In a robot's right knee drive, a link hangs on a crank pin between two arms; this is the outer arm. Take the crank's axis as origin and z along it from the drive's face. The inner arm's post ends at z = 24, with M6 screws passing down it at (0, -30) and (-26, -15) and an 8 mm dowel at (-13, -22.5). The crank pin's 14 mm end comes through at (-35, 0). On the axis stands a fixed 30 mm journal, for a bush of 34 mm outside and 10 mm length. Everything must turn inside a room of 49.5 mm radius that ends at z = 34.4. The link pulls up to 28 kN, two thirds of which ends on the journal.

About 19 kN passes from the crank pin to the journal through this plate, so it is a solid 10 mm slab of 7075 with no pockets. The full thickness gives the bush 19,000 / (30 x 10) = 63 MPa and leaves 0.4 mm to the end of the room.

The outline wraps the holes with straight edges and large corners, and keeps at least 4 mm of metal outside the bush. Its furthest corner sweeps 48.3 mm, so it clears the room by about 1 mm. The pin and dowel holes are reamed through; the dowel takes the sideways force that screws in clearance holes would let slip. The M6 heads are sunk 4 mm so that nothing stands proud. All features open from one face, so the mill finishes it from there, and tumbling breaks the edges.

CAD program (CadQuery, mm):

```python
"""Right crank cheek."""

import math
import cadquery as cq


def polar(radius, angle):
    return radius * math.cos(math.radians(angle)), radius * math.sin(math.radians(angle))


CLEARANCE = {6: 6.6}
HEAD_SEAT_D = 11
BOLT_CIRCLE = 60
BOLT_ANGLES = range(30, 360, 60)
LINK_BUSH = (16, 18, 15)
CRANK_BUSH = (30, 34, 10)
KNEE_CRANK = 35
KNEE_LINK_T = LINK_BUSH[2]
CRANK_DISC, CRANK_SLOT, CRANK_CHEEK, CRANK_DOWEL, LINK_PIN_END = 8, KNEE_LINK_T + 1, CRANK_BUSH[2], (8, 20), 14
CRANK_CHEEK_PLAN = [(-23, 27, 22), (48, 11, 12), (46, -20, 14), (-4, -43, 9), (-23, -14, 22)]


def crank_screws():
    """Two of the output screws are long, and hold the cheek too."""
    return [polar(BOLT_CIRCLE / 2, a) for a in BOLT_ANGLES[4:]]


def crank_dowel_at():
    """On top of the post, between the long screws: the dowel takes the cheek's share of the link's force."""
    return polar(BOLT_CIRCLE / 2 * math.cos(math.radians(30)), 300)


def make_left_crank_cheek():
    low = CRANK_DISC + CRANK_SLOT
    cheek = (
        cq.Workplane("XY", origin=(0, 0, low))
        .polyline([(x, y) for x, y, _ in CRANK_CHEEK_PLAN])
        .close()
        .extrude(CRANK_CHEEK)
    )
    for x, y, radius in CRANK_CHEEK_PLAN:
        corner = cq.selectors.NearestToPointSelector((x, y, low + CRANK_CHEEK / 2))
        cheek = cheek.edges("|Z").edges(corner).fillet(radius)
    return (
        cheek.faces(">Z").workplane(origin=(0, 0, 0))
        .hole(CRANK_BUSH[1])
        .pushPoints(crank_screws())
        .cboreHole(CLEARANCE[6], HEAD_SEAT_D, 4)
        .pushPoints([(KNEE_CRANK, 0)])
        .hole(LINK_PIN_END)
        .pushPoints([crank_dowel_at()])
        .hole(CRANK_DOWEL[0])
    )


def make_right_crank_cheek():
    return make_left_crank_cheek().mirror("YZ")


result = make_right_crank_cheek()
```
